Halfway up a quadcopter's landing leg, a 20 mm tube that leans 21.5° outward and 9.5° fore or aft, this piece holds one corner of a level battery tray. At the height of the tray's top face, the tray's hole for an M3 screw from below lies 24.2 mm from the leg's axis toward the other leg of that side, and 1.6 mm toward the aircraft's middle; a 3 mm hole crosses the leg fore and aft, 5.4 mm further down its axis. The tray is 4 mm thick and brings 98 N down on each corner in a hard landing, and 600 pieces are needed a year, besides as many of the opposite hand.

98 N at about 24 mm is only 2.4 N·m, so the piece can be light. What matters is that the four corners end up level and at one height.

It is a split ring milled from 6061-T6, 26 mm long and 24 across, bored 20.1 mm for the leg. A 3 mm pin through the ring into the leg's hole fixes its height and turn, so nobody has to set it by eye. A 1 mm slit and an M3 screw through two ears then close the ring and take out the play.

Opposite the ears, a lug 10 mm wide reaches toward the other leg. Its underside is milled level, at the leg's compound angle, so the tray lies flat against it and hangs from the screw. About 6 mm of lug is left above the seat for the M3 thread. That slanted seat makes the collar handed.

The model, in build123d:

```python
"""Right collar. z runs up the leg's axis from the ring's lower end, 9.9 mm down that axis from the height of the tray's top face."""

import math
from build123d import *

LEG_D = 20
LEAD_IN = 0.5
M3_CLEAR = 3.2
SPRING_PIN_D = 3
TRACK = 458
FOOT_Y = 93
SPLAY, RAKE = 21.5, 9.5
COLLAR_PIN_UP = 4.5
COLLAR_AT, COLLAR_D, COLLAR_L, COLLAR_BLEND = 207, 24, 26, 3.2
COLLAR_PLAY = 0.1
SLIT = 1
EAR_W, EAR_H, EAR_REACH, EAR_SCREW = 10, 9, 19.5, 16
ARM_LUG_W, ARM_LUG_REACH, ARM_LUG_Z, TRAY_SEAT_Y = 10, 29, (9, 20), 42
TRAY_TOP = 209
TRAY_SCREW = (149, 33)


def sin(degrees):
    return math.sin(math.radians(degrees))


def cos(degrees):
    return math.cos(math.radians(degrees))


def corners_near(sketch, *points):
    return [sketch.vertices().sort_by_distance((*point, 0))[0] for point in points]


def across(x, z, y=0):
    """A plane that looks along +y, at a place in the side view."""
    return Plane((x, y, z), x_dir=(1, 0, 0), z_dir=(0, 1, 0))


def strut_plane(sx, sy):
    """At a strut's foot: z up the strut, y toward the other strut of that side."""
    up = Vector(-sx * cos(RAKE) * sin(SPLAY), -sy * sin(RAKE), cos(RAKE) * cos(SPLAY))
    return Plane((sx * TRACK / 2, sy * FOOT_Y, LEG_D / 2), x_dir=Vector(0, -sy, 0).cross(up), z_dir=up)


def level_on_strut(length, *at):
    """A level plane through a point of the frame, as a piece so far up the first strut sees it."""
    return Plane(strut_plane(1, 1).offset(length).location.inverse() * Pos(*at))


TRAY_SEAT = level_on_strut(COLLAR_AT, *TRAY_SCREW, TRAY_TOP)


def collar_section(ears, lug):
    """The collar's ring, with its clamp ears toward -y, its tray lug toward +y, or both."""
    with BuildSketch() as ring:
        Circle(COLLAR_D / 2)
        for wanted, way, width, reach in ((ears, -1, EAR_W, EAR_REACH), (lug, 1, ARM_LUG_W, ARM_LUG_REACH)):
            if wanted:
                with Locations((0, way * reach / 2)):
                    Rectangle(width, reach)
                fillet(corners_near(ring, *[(side * width / 2, way * COLLAR_D / 2) for side in (1, -1)]), COLLAR_BLEND)
                fillet(corners_near(ring, *[(side * width / 2, way * reach) for side in (1, -1)]), 0.8 if way < 0 else COLLAR_BLEND)
    return ring.sketch


with BuildPart() as collar:
    extrude(collar_section(False, False), COLLAR_L)
    extrude(Pos(0, 0, COLLAR_L - EAR_H) * collar_section(True, False), EAR_H)
    extrude(Pos(0, 0, ARM_LUG_Z[0]) * collar_section(False, True), ARM_LUG_Z[1] - ARM_LUG_Z[0])
    with Locations(Plane.XY.offset(COLLAR_L), Plane.XY.reverse()):
        CounterSinkHole((LEG_D + COLLAR_PLAY) / 2, (LEG_D + COLLAR_PLAY) / 2 + LEAD_IN, COLLAR_L, 90)
    with Locations(across(0, COLLAR_PIN_UP, COLLAR_D / 2)):
        Hole(SPRING_PIN_D / 2, COLLAR_D / 2)
    # a level seat under the lug, for the tray
    with Locations(TRAY_SEAT):
        Hole(3 / 2)
        with Locations((0, TRAY_SEAT_Y - TRAY_SCREW[1])):
            Box(COLLAR_D, COLLAR_D, COLLAR_L, align=(Align.CENTER, Align.MAX, Align.MAX), mode=Mode.SUBTRACT)
    # clamp: clearance in the outer ear, thread in the inner
    with Locations(Plane((-EAR_W / 2, -EAR_SCREW, COLLAR_L - EAR_H / 2), z_dir=(-1, 0, 0))):
        CounterBoreHole(3 / 2, M3_CLEAR / 2, EAR_W / 2, EAR_W)
    Box(SLIT, EAR_REACH, COLLAR_L, align=(Align.CENTER, Align.MAX, Align.MIN), mode=Mode.SUBTRACT)

result = collar.part
```
